Six springs push this plate against a friction disc to hold a motor's shaft; a magnet pulls it back by 0.12 mm to let go. We build 5,000 a year.

Datum is the shaft axis, angles from +x. The shaft turns inside the plate and is 9.9 mm thick there. The magnet's poles are two rings, 11 to 25 mm and 37.4 to 50 mm across. The springs press with 171 N in all at radius 9.25. The disc rubs on the other side, between 32 and 37.2 mm across. Three fixed posts, 5 mm thick, stand at radius 21.5, at 25°, 145° and 265°. The plate slides along them and must not turn by more than 0.25° either way under 1.0 N m. Three screw heads, 5.5 mm across and 3 mm high, stand on the magnet's face at the same radius, at 95°, 215° and 335°.

At 180° a wire channel 9 mm wide begins 20.6 mm from the axis. Keep clear of it. The thickness enters the air gap, which has to hold within 0.03 mm.

The plate carries flux and rubs on a disc, so it is low-carbon DC01, blanked in a compound die. Grinding both faces, from 3.42 to 3.2 mm, gives the flatness and thickness that the air gap needs. A phosphate coat protects it without building up much.

At 3.2 mm the section above the inner pole's edge is π × 25 × 3.2 = 251 mm². Lifting 171 N takes about 0.3 mWb, or 1.2 T there, which this steel carries easily.

The outline is a 50 mm disc with open notches. Three of them, 5.15 mm wide, ride on the posts: 0.075 mm of play on each side at radius 21.5 is 0.2°. They are cut 0.3 mm deeper than the posts need, so only their flanks touch and the plate can't jam between three posts. Three wider notches clear the screw heads, and a flat-bottomed one keeps 0.8 mm from the wire channel.

CAD program (FreeCAD, mm):

```python
"""Brake armature."""

import FreeCAD as App
import Part
from FreeCAD import Vector

M3_HEAD_ROOM = 6
BRAKE_D = 50
BRAKE_BORE = 11
BRAKE_SCREW_R, BRAKE_SCREW_ANGLES, SPACER_ANGLES = 21.5, (95, 215, 335), (25, 145, 265)
WIRE_WAY_W, WIRE_WAY_FLOOR, WIRE_WAY_R, WIRE_WAY_CLEAR = 9, 20.6, 1.5, 0.8  # the wire channel along the magnet, at 180°; the armature keeps clear of it
ARMATURE_T = 3.2
SPACER_D = 5
NOTCH_PLAY, NOTCH_RELIEF = 0.15, 0.3  # the armature rides on the spacers by its notches' flanks only


def upright_edges(shape):
    return [e for e in shape.Edges if e.BoundBox.ZLength > ARMATURE_T / 2]


def wire_way(clear=0.0):
    width = WIRE_WAY_W + 2 * clear
    corner = Vector(clear - WIRE_WAY_FLOOR - BRAKE_D / 4, -width / 2, 0)
    channel = Part.makeBox(BRAKE_D / 4, width, ARMATURE_T, corner)
    return channel.makeFillet(WIRE_WAY_R, upright_edges(channel))


def slot(r, width, angle):
    """A radial slot, its round end centred at r, open to the outside."""
    a, b = Vector(r, -width / 2, 0), Vector(r + 6, -width / 2, 0)
    c, d = Vector(r + 6, width / 2, 0), Vector(r, width / 2, 0)
    outline = Part.Wire([
        Part.makeLine(a, b),
        Part.makeLine(b, c),
        Part.makeLine(c, d),
        Part.Arc(d, Vector(r - width / 2, 0, 0), a).toShape(),
    ])
    solid = Part.Face(outline).extrude(Vector(0, 0, ARMATURE_T))
    solid.rotate(Vector(0, 0, 0), Vector(0, 0, 1), angle)
    return solid


notch = wire_way(WIRE_WAY_CLEAR)
armature = Part.makeCylinder(BRAKE_D / 2, ARMATURE_T)
armature.rotate(Vector(0, 0, 0), Vector(0, 0, 1), 180)  # the seam falls in the wire way's notch
for angles, width, deeper in ((SPACER_ANGLES, SPACER_D + NOTCH_PLAY, NOTCH_RELIEF), (BRAKE_SCREW_ANGLES, M3_HEAD_ROOM + 0.4, 0)):
    for angle in angles:
        armature = armature.cut(slot(BRAKE_SCREW_R - deeper, width, angle))
armature = armature.cut(notch)

rim = [e for e in upright_edges(armature) if Vector(e.CenterOfMass.x, e.CenterOfMass.y, 0).Length > BRAKE_D / 2 - 0.01]
armature = armature.makeFillet(1.5, rim)
armature = armature.cut(Part.makeCylinder(BRAKE_BORE / 2, ARMATURE_T))

result = armature
Part.show(result)
```
